Between doses, a pipette's piston carriage must stay where the last stroke left it. A sprung rubbing piece at its back provides the friction, and that piece is yours. Distances are from the pipette's axis, toward the back.

- **Pocket in the carriage:** 6.16 mm in diameter at its shoulder, 2.7 mm out, widening at 0.6° a side to its mouth at 9.9 mm.
- **Spring:** 4 mm across, 13 mm long when free, 1.82 N/mm, seated at 0.3 mm. It should press with about 7.3 N at the top of the travel.
- **Track:** a flat ABS rib, 10.8 mm out at the top of the 50 mm travel and 10.3 mm at the bottom. It is 1.6 mm wide at the top and broadens downward.

At assembly the carriage enters from below. The piece then crosses a groove 4.75 mm high, from a wall at 10.5 mm to the rib's end at 10.0 mm, and mustn't snag. Service is at 15 to 40 °C, and we make 20,000 pipettes a year with one in each.

A plain cup over the spring does this job: the closed end rubs, and the long side guides it. It is injection moulded in acetal, which slides well on ABS.

The spring must be 9 mm long to give 1.82 × 4 = 7.3 N. From its seat that ends at 9.3 mm, so a 1.5 mm floor brings the face to the track at 10.8 mm.

The cup is 7 mm long. About 6 mm of it stays in the pocket, and 1.1 mm is free behind it. The track pushes it back 0.5 mm in use and the rib's end 0.8 mm at assembly, so it never bottoms.

At 6 mm in diameter the cup is wider than the 4.75 mm groove and can't drop in. Round its 4.4 mm face, a chamfer 0.8 mm deep lifts it over the 0.5 mm step.

On the 1.6 mm rib the pressure is 7.3 / (1.6 × 4.4) = 1 MPa. The bore is 4.2 mm at the floor, which leaves the spring 0.1 mm a side.

The model, in CadQuery:

```python
"""Drag shoe. A cup over the drag spring; it is wider than the 4.75 mm groove, and so bridges that as the carriage goes in.
The origin is the centre of the rubbing face; z runs from there into the pocket, toward the pipette's axis."""

from math import radians, tan
import cadquery as cq

DRAFT = 0.6
SHOE_R = 3
SHOE_L = 7
SHOE_FLOOR = 1.5
DRAG_SPRING = dict(outer=4)


def lean(height, angle=DRAFT):
    return height * tan(radians(angle))


bore, face = DRAG_SPRING["outer"] / 2 + 0.1, SHOE_R - 0.8

# The outline (r, z) revolved about z
result = (
    cq.Workplane("XZ")
    .polyline([
        (0, 0),
        (face, 0),
        (SHOE_R - lean(SHOE_L), SHOE_R - face),
        (SHOE_R, SHOE_L),
        (bore + lean(SHOE_L), SHOE_L),
        (bore, SHOE_FLOOR),
        (0, SHOE_FLOOR),
    ])
    .close()
    .revolve(360, (0, 0), (0, 1))
)
```
